At each wing tip a flat upright plate is the drone's fin and also its rear foot. Please design the core of that plate. Faces of 0.4 mm birch ply will be bonded on both sides and follow your outline.

Positions are aft of the nose datum and above the wing's plane. The wing tip runs from 1,284 to 1,894, and its rib has M4 inserts at (1385, ±16), (1580, ±14), (1790, 0) and (1842, 0). Two lamps, 44 mm across with 10 mm stems, sit at (1340, 0) and (1462, 0).

The aircraft parks 43° nose up on a round foot of 45 mm radius about (1897, -16). A metal shoe forms its rim there, 12 mm wide and 3 mm thick, from 8° to 140° below the aft direction. A landing puts 320 N on it. We want at least 0.14 m² of fin above the wing. Two per aircraft.

Two thin faces held apart are stiff for their weight, so the core only has to space them and take the local loads. I use 3 mm plywood, the same thickness as the shoe, so the faces lie flat over both. A laser cuts outline, holes and hollows in one pass, and paint seals it.

Most of the fin is hollow. What remains is a rim about 10 mm wide, and 30 at the rear edge, five upright posts of 8 mm that keep the faces from panting, and solid pads round screws and lamps. The area about the foot and the two rear screws stays solid, because the 320 N passes there from shoe to rib.

The core leaves room for the shoe, with 0.12 mm for glue, and so ends 12 mm inside the shoe's edge. The faces run on over the shoe to 1 mm inside that edge, so that the metal touches the ground first. The fin rises to about 345 mm with about 0.16 m² above the wing's plane, and a spike at its rear edge runs on to 620 mm. The foot also has an 8 mm hole.

CAD program (CadQuery, mm):

```python
"""Winglet."""

import math
import cadquery as cq


def sin(degrees):
    return math.sin(math.radians(degrees))


def cos(degrees):
    return math.cos(math.radians(degrees))


def tan(degrees):
    return math.tan(math.radians(degrees))


BOND = 0.12  # gap for epoxy between the core and the shoe
WINGLET_CORE = 3
FOOT_Y, FOOT_Z, FOOT_R, FOOT_HOLE = 1897, -16, 45, (1905, -4, 8)
WINGLET = [(1255, -14, 8), (1400, -37, 300), (1860, -35, 0), (1941, -16, 0), (1957, 620, 6), (1941, 620, 6), (1901, 346, 16), (1665, 343, 30)]  # y, z, corner radius
WINGLET_SCREWS = [(1385, 16), (1385, -16), (1580, 14), (1580, -14), (1790, 0), (1842, 0)]
WINGLET_WINDOW = [(1278, -8, 3), (1400, -26, 100), (1765, -25, 8), (1765, 35, 20), (1810, 80, 20), (1915, 80, 8), (1915, 260, 20), (1885, 333, 8), (1669, 333, 20)]  # the core's hollow
WINGLET_POSTS, WINGLET_POST_W, WINGLET_PAD = (1385, 1480, 1580, 1675, 1800), 8, 26
SHOE_W, SHOE_PROUD, SHOE_ARC = 12, 1, (-140, -8)  # the metal edge that a foot stands on
LAMP_Y = (1340, 1462)
LAMP_STEM = 10


def rounded(corners):
    """A closed wire through corners (x, y, radius), whichever way round they run."""
    points = [cq.Vector(c[0], c[1]) for c in corners]
    path = cq.Workplane("XY")
    for k, p in enumerate(points):
        radius = corners[k][2]
        back, on = (points[k - 1] - p).normalized(), (points[(k + 1) % len(points)] - p).normalized()
        half = math.degrees(back.getAngle(on)) / 2
        start, end = p + back * (radius / tan(half)), p + on * (radius / tan(half))
        path = path.lineTo(start.x, start.y) if k else path.moveTo(start.x, start.y)
        if radius:
            path = path.threePointArc(p + (back + on).normalized() * (radius / sin(half) - radius), end)
    return path.close()


def winglet_blank():
    """Drawn flat: x is aft and y is up."""
    foot = cq.Workplane("XY").center(FOOT_Y, FOOT_Z).circle(FOOT_R - SHOE_PROUD).extrude(WINGLET_CORE)
    return (
        rounded(WINGLET).extrude(WINGLET_CORE)
        .union(foot)
        .faces(">Z").workplane(origin=(0, 0, 0))
        .pushPoints([FOOT_HOLE[:2]]).hole(FOOT_HOLE[2])
        .pushPoints(WINGLET_SCREWS).hole(4.5)
        .pushPoints([(y, 0) for y in LAMP_Y]).hole(LAMP_STEM + 0.2)
    )


def shoe(play=0):
    angles = (SHOE_ARC[0] - 2 * play, sum(SHOE_ARC) / 2, SHOE_ARC[1] + 2 * play)
    sector = (
        cq.Workplane("XY")
        .polyline([(FOOT_Y, FOOT_Z), *((FOOT_Y + 2 * FOOT_R * cos(a), FOOT_Z + 2 * FOOT_R * sin(a)) for a in angles)])
        .close()
        .extrude(WINGLET_CORE)
    )
    return (
        cq.Workplane("XY")
        .center(FOOT_Y, FOOT_Z)
        .circle(FOOT_R + play)
        .circle(FOOT_R - SHOE_W - play)
        .extrude(WINGLET_CORE)
        .intersect(sector)
    )


posts = (
    cq.Workplane("XY")
    .pushPoints([(y, 0) for y in WINGLET_POSTS])
    .rect(WINGLET_POST_W, 800)
    .extrude(WINGLET_CORE)
)
screw_pads = (
    cq.Workplane("XY")
    .pushPoints([(y, 0) for y, z in WINGLET_SCREWS if z > 0])
    .rect(WINGLET_PAD, 2 * WINGLET_PAD)
    .extrude(WINGLET_CORE)
)
lamp_pads = (
    cq.Workplane("XY")
    .pushPoints([(y, -WINGLET_PAD / 2) for y in LAMP_Y])
    .rect(WINGLET_PAD + 4, 2 * WINGLET_PAD)
    .extrude(WINGLET_CORE)
    .edges("|Z").fillet(6)
)
hollow = rounded(WINGLET_WINDOW).extrude(WINGLET_CORE).cut(posts).cut(screw_pads).cut(lamp_pads)

result = winglet_blank().cut(hollow).cut(shoe(BOND))
```
